Our reception robot wears a thin conical skirt around a steel column. This part ties the skirt's upper region to the column, once in front and once behind, so we need 200 a year.

Datum is the column's axis at the height of the screws. The column offers a flat face 52.5 mm from the axis, with M4 threads at x = ±55. The skirt's inside radius there is 155 mm, and the wall leans inward by 16° going up. It takes M3 countersunk screws, square to the wall, at ±35° from the middle; they need threads on your side. Behind the column, leads rise within x = ±17 and between 82 and 117 mm from the axis, and must pass freely. A visitor can push on the skirt with up to 90 N at this height; beyond that the robot tips. Dry, indoors.

A flat half ring is stiff in the direction of the push, so I make the part from one piece of 2 mm 5052 aluminium, laser-cut and bent. Its plate lies 15 mm above the screws. A flange 135 mm wide bends down onto the column, with two 4.5 mm holes for the M4 screws.

Two tabs, each 20 mm wide, bend down by 74° so that they lie along the leaning skirt. They are drilled 4.2 mm for self-clinching M3 nuts, since 2 mm sheet is thin for a thread that is used at every service. These nuts ask for 4.8 mm from the hole's centre to the tab's end, or the edge bulges as they are pressed in. Tabs as long as the column's flange would leave only 4.5 mm, so I make them 0.5 mm longer, which gives 5 mm.

A 90 N push in the middle puts 55 N on each tab, but one right over a tab can put all 90 N there: 90 × 15 / (20 × 2² / 6) = 101 MPa at the bend, little more than half the sheet's yield of about 190 MPa.

A slot of 76 × 50 mm, from 75 to 125 mm off the axis, passes the leads. The plate's edge stays about 9 mm inside the skirt.

The part in FreeCAD (millimetres):

```python
"""Upper ring. z is the column's axis, and z = 0 the top of the plate, 15 above the screws; the skirt lies toward -y."""

import math
import FreeCAD as App
import Part
from FreeCAD import Vector

WALL = 3
SKIRT = [(241, 280), (248, 532), (192, 784), (106, 1036)]  # control points of its outline
RINGS = {"lower": (540, 25), "upper": (885, 35), "waist": (940, 35)}  # height, angle of the tabs
RING_WAYS = {"lower": (146, 84, 80, (-40, 0, 40)), "upper": (100, 76, 50, (0,)), "waist": (96, 76, 46, (0,))}
RING_T, RING_TAB, RING_DROP = 2, 20, 15
TUBE = 25
TUBE_X = 55
TUBE_Y = 40
TUBE_FACE = TUBE_Y + TUBE / 2
CLINCH = {3: (4.2, 0.9, 6.3, 1.5), 8: (10.5, 1.4, 14.4, 5.5)}  # self-clinching nuts: hole, shank, body, height
CLINCH_HOLE = CLINCH[3][0]
CLEAR = {3: 3.4, 4: 4.5, 5: 5.5, 6: 6.6, 8: 9}
sin, cos, tan = (lambda a, f=f: f(math.radians(a)) for f in (math.sin, math.cos, math.tan))


def beside(line, d):
    """The line that runs d to the left of this one."""
    points = [Vector(x, y, 0) for x, y in line]
    lefts = [Vector(0, 0, 1).cross(b - a).normalize() for a, b in zip(points, points[1:])]
    return [here + (a + b) * (d / (1 + a.dot(b))) for here, a, b in zip(points, lefts[:1] + lefts, lefts + lefts[-1:])]


def holes(places, d, depth, above=0):
    """Cylinders to cut at seats (point, normal), from depth below the seat to above it."""
    return [Part.makeCylinder(d / 2, depth + above, point - normal * depth, normal) for point, normal in places]


def fold(edge, width, t, angle, length):
    """A flange that is bent down from a sheet's edge. The edge has x along the bend, y outward, and the sheet below z = 0."""
    centre, axis = Vector(0, 0, -2 * t), Vector(-1, 0, 0)
    corners = [(-width / 2, -t), (width / 2, -t), (width / 2, 0), (-width / 2, 0)]
    points = [Vector(x, 0, z) for x, z in corners]
    root = Part.Face(Part.makePolygon(points + points[:1])).revolve(centre, axis, angle)
    flange = Part.makeBox(width, length, t, Vector(-width / 2, 0, -t))
    ends = [e for e in flange.Edges if e.CenterOfMass.y > length - 0.01 and abs(e.CenterOfMass.x) > width / 2 - 0.01]
    flange = flange.makeFillet(2, ends).rotated(centre, axis, angle)
    return root.fuse(flange).transformed(edge.toMatrix())


def slot(x, y, length, height):
    """A slot through the plate, with its length along x."""
    a, r, z = (length - height) / 2, height / 2, -RING_T
    p1, p2, p3 = Vector(x + a, y - r, z), Vector(x + a + r, y, z), Vector(x + a, y + r, z)
    p4, p5, p6 = Vector(x - a, y + r, z), Vector(x - a - r, y, z), Vector(x - a, y - r, z)
    curves = [Part.Arc(p1, p2, p3), Part.LineSegment(p3, p4), Part.Arc(p4, p5, p6), Part.LineSegment(p6, p1)]
    return Part.Face(Part.Wire([c.toShape() for c in curves])).extrude(Vector(0, 0, RING_T))


def between(line, z):
    """The radius of a line (radius, height) at a height."""
    for (r0, z0), (r1, z1) in zip(line, line[1:]):
        if z1 > z:
            break
    return r0 + (r1 - r0) * (z - z0) / (z1 - z0)


def on_wall(line, z, angle):
    """A seat on a round shell; the angle is taken from the front."""
    turn = App.Rotation(Vector(0, 0, 1), angle)
    normal = Vector(0, -1, between(line, z - 0.5) - between(line, z + 0.5)).normalize()
    return turn.multVec(Vector(0, -between(line, z), z)), turn.multVec(normal)


def polar(r, angles):
    return [(r * sin(a), -r * cos(a)) for a in angles]


def tube_bolts(*heights):
    """Seats on the column's flat face, at its M4 threads."""
    return [(Vector(x, -TUBE_FACE, z), Vector(0, -1, 0)) for z in heights for x in (-TUBE_X, TUBE_X)]


def skirt_line(inset=0):
    """The skirt's outline (radius, height), finely stepped, inset from the outside."""
    curve = Part.BezierCurve()
    curve.setPoles(beside(SKIRT, inset))
    return [(p.x, p.y) for p in curve.discretize(Number=121)]


def ring_seats(ring):
    z, angle = RINGS[ring]
    return [on_wall(skirt_line(), z - RING_DROP, s * angle) for s in (-1, 1)]


def ring_tabs(ring):
    """How far from the axis a ring's tabs are bent, the angle of the bend, and their two edges."""
    z, angle = RINGS[ring]
    r = between(skirt_line(WALL), z - RING_DROP)
    lean = math.degrees(math.atan(between(skirt_line(), z - RING_DROP - 0.5) - between(skirt_line(), z - RING_DROP + 0.5)))
    root = r - RING_DROP * tan(lean) - RING_TAB ** 2 / 8 / r - 2 * RING_T * tan(45 - lean / 2)
    turns = [App.Rotation(Vector(0, 0, 1), 180 + s * angle) for s in (-1, 1)]
    return root, 90 - lean, [App.Placement(turn.multVec(Vector(0, root, 0)), turn) for turn in turns]


ring = "upper"

(z, angle), (ways_r, *way, ways), (root, bend, edges) = RINGS[ring], RING_WAYS[ring], ring_tabs(ring)
inner, wide = TUBE_FACE + 2 * RING_T, TUBE_X + TUBE / 2

plate = Part.makeCylinder(root - 6, RING_T, Vector(0, 0, -RING_T))
plate = plate.common(Part.makeBox(2 * root, root, RING_T, Vector(-root, -inner - 6 - root, -RING_T)))
parts = [Part.makeBox(2 * wide, 7, RING_T, Vector(-wide, -inner - 7, -RING_T))]
for edge in edges:
    tab = Part.makeBox(RING_TAB, 10, RING_T, Vector(-RING_TAB / 2, -10, -RING_T))
    parts.append(tab.transformed(edge.toMatrix()))
plate = plate.multiFuse(parts).removeSplitter()
for x, y in polar(ways_r, ways):
    plate = plate.cut(slot(x, y, *way))

flanges = [fold(App.Placement(Vector(0, -inner, 0), App.Rotation()), 2 * wide, RING_T, 90, RING_DROP + 3)]
for edge in edges:
    flanges.append(fold(edge, RING_TAB, RING_T, bend, RING_DROP + 3.5))  # the clinch nuts ask for 4.8 from the hole's centre to the tab's end
half = plate.multiFuse(flanges).removeSplitter()

cutters = holes(tube_bolts(-RING_DROP), CLEAR[4], 1, RING_T)
cutters += holes([(point - Vector(0, 0, z), normal) for point, normal in ring_seats(ring)], CLINCH_HOLE, WALL + RING_T + 1)
for cutter in cutters:
    half = half.cut(cutter)

result = half
Part.show(result)
```
